Below a cabinet's door, the lowest frame tube needs a cover that finishes the front and takes kicks from shoes. Measured from the cabinet's middle and from the floor, the corner skins end at 254 mm on either side, the door's lower edge is at 147 mm, and the tube reaches from 112 to 142 mm with M6 threads at -238, 0 and 238 mm, all 127 mm high. The tube's corners are rounded to 5 mm. Two anchor tabs are screwed against its underside and reach out in front, from 179 to 241 mm on either side. The neighbouring skins are 2 mm thick, and 20 covers are needed a year.

The tube's flat face backs this cover from 117 to 137 mm, which is 20 of its 33 mm, and the upper edge stands 8 mm above that face. A kick of 500 N on 50 mm of this edge gives 500 x 8 / (50 x 2² / 6) = 120 MPa, under the 140 MPa at which the softest DC01 yields, so it needs no folds. A flat strip of 2 mm DC01 lies flush with the skins beside it. It is laser cut and powder coated.

It measures 506 x 33 mm. That leaves a 1 mm seam at each corner skin and 2 mm under the door, which has to swing. The upper edge stands 3 mm above the tube and hides it behind the door seam.

The three holes are 7 mm for M6 screws. The 0.5 mm of shift to either side and upward takes up the error of a welded frame and still leaves half of each side seam open. Downward there is none, for the lower edge stands on the anchor tabs. Corners have a 1 mm radius.

The model, in FreeCAD:

```python
"""Sill, drawn as seen from outside: x from the cabinet's middle, y the height over the floor, z = 0 its back."""

import FreeCAD as App
import Part
from FreeCAD import Vector

TUBE = 30
SKIN, SEAM = 2, 1
CAB_BOTTOM = 112
LOW_RAIL = CAB_BOTTOM + TUBE / 2
JAMB = 269
OPENING = JAMB - TUBE / 2
PANEL_SCREW = 238
SILL_TOP = 145

FRONT_SCREWS = (-JAMB, -PANEL_SCREW, 0, PANEL_SCREW, JAMB)


def panel(x0, x1, y0, y1, screws=(), t=SKIN, r=1):
    plate = Part.makeBox(x1 - x0, y1 - y0, t, Vector(x0, y0, 0))
    corners = [e for e in plate.Edges if e.BoundBox.ZLength > t / 2]
    plate = plate.makeFillet(r, corners)
    if screws:
        plate = plate.cut([Part.makeCylinder(3.5, t + 2, Vector(x, y, -1)) for x, y in screws])
    return plate


PANEL_HALF = OPENING - SEAM
SILL_SCREWS = [(x, LOW_RAIL) for x in FRONT_SCREWS[1:-1]]


def make_sill():
    return panel(-PANEL_HALF, PANEL_HALF, CAB_BOTTOM, SILL_TOP, SILL_SCREWS)


result = make_sill()
Part.show(result)
```
